- Joins the end of a cross rail to the inner face of a side rail in a robot's cart. The two cross rails carry the column with the whole upper body.
- Datum: the side rail's inner face, on the common axis of the joint. Both rails are 30 × 30 mm and level with each other.
- The side rail has a 6.6 mm hole on the axis. The cross rail ends 25 mm from the datum, with an M6 thread 18 mm deep in its core.
- A 2 mm tie plate lies on top of the side rail and reaches over the joint. Its 4.5 mm hole is 8 mm from the datum and 9 mm to the right of the axis, seen from the cross rail.
- Worst load: about 300 N up or down, with the robot's arms loaded and stretched forward.
- Dry, indoors. 40 a year.

The joint has to fill 25 mm between two rails and carry 300 N across its faces. A solid block of 30 × 30 × 25 mm does both: it covers the cross rail's whole end and bears on the side rail's face, and its top is level with them, so the tie plate lies flat.

One 6.6 mm hole runs through on the axis. A long M6 screw from the side rail passes it and pulls the cross rail tight. At 6 kN of preload and a friction of 0.15 the faces hold 900 N, three times the load.

A single screw would let the block turn. An M4 thread in the top, 8 mm deep, ties it to the plate. It stands 9 mm off the axis, which leaves over 5 mm of metal to the M6 hole and 4 mm to the side.

The block is milled from 6061, tumbled and painted black. Plain flat faces and two drilled directions keep it cheap at 40 a year.

The part in build123d (millimetres):

```python
"""Rail joint. z runs from the side rail's inner face toward the cross rail, and y points up."""

from types import SimpleNamespace as Sizes
from build123d import *

CUT = Mode.SUBTRACT
FLIP = Rot(180, 0, 0)
STANDING = (Align.CENTER, Align.CENTER, Align.MIN)


def facing(origin, z_dir, x_dir=None):
    """A place whose z points out of the work."""
    return Plane(origin=origin, x_dir=x_dir, z_dir=z_dir).location


def pair(size):
    return (-size, size)


THREAD_PITCH = {2: 0.4, 2.5: 0.45, 3: 0.5, 4: 0.7, 5: 0.8, 6: 1, 8: 1.25, 12: 1.75, 22: 1.5}
TAP_DRILL = {3: 2.5, 4: 3.3, 5: 4.2, 6: 5, 8: 6.8, 12: 10.2}
CLEARANCE = {2: 2.4, 2.5: 2.9, 3: 3.4, 4: 4.5, 5: 5.5, 6: 6.6}
COUNTERBORE = {2: 4.4, 3: 6.5, 4: 8, 5: 10, 6: 11}
PROFILE = Sizes(size=30, slot=6.2, lip=2, chamber=15, chamber_depth=4.5, floor=6, depth=9.5, core=5, corner_r=2, void=4, void_at=11.3)
HALF = PROFILE.size / 2
RAIL_JOINT = Sizes(long=25, screw_at=(9, 8), thread=8)
JOINT_THREAD = facing((RAIL_JOINT.screw_at[0], HALF, RAIL_JOINT.screw_at[1]), (0, 1, 0))


def disc(d, z0, z1, mode=Mode.ADD):
    with Locations((0, 0, min(z0, z1))):
        Cylinder(d / 2, abs(z1 - z0), align=STANDING, mode=mode)


def block(xs, ys, zs, mode=Mode.ADD):
    with Locations((sum(xs) / 2, sum(ys) / 2, sum(zs) / 2)):
        Box(*(abs(b - a) for a, b in (xs, ys, zs)), mode=mode)


def holes(places, d, depth, above=0):
    with Locations(*places):
        disc(d, -depth, above, CUT)


def screw_holes(seats, m, grip, head_room=0):
    """Clearance holes under the seats, and counterbores over them."""
    holes(seats, CLEARANCE[m], grip)
    if head_room:
        holes(seats, COUNTERBORE[m], 0, head_room)


def drill_depth(m, thread):
    return thread + 3 * THREAD_PITCH[m]


def tapped_holes(places, m, thread):
    """Blind threads; the tap drill goes three pitches deeper."""
    holes(places, m, thread)
    holes(places, TAP_DRILL[m], drill_depth(m, thread))


with BuildPart() as part:
    block(pair(HALF), pair(HALF), (0, RAIL_JOINT.long))
    screw_holes([FLIP], 6, RAIL_JOINT.long)
    tapped_holes([JOINT_THREAD], 4, RAIL_JOINT.thread)

result = part.part
```
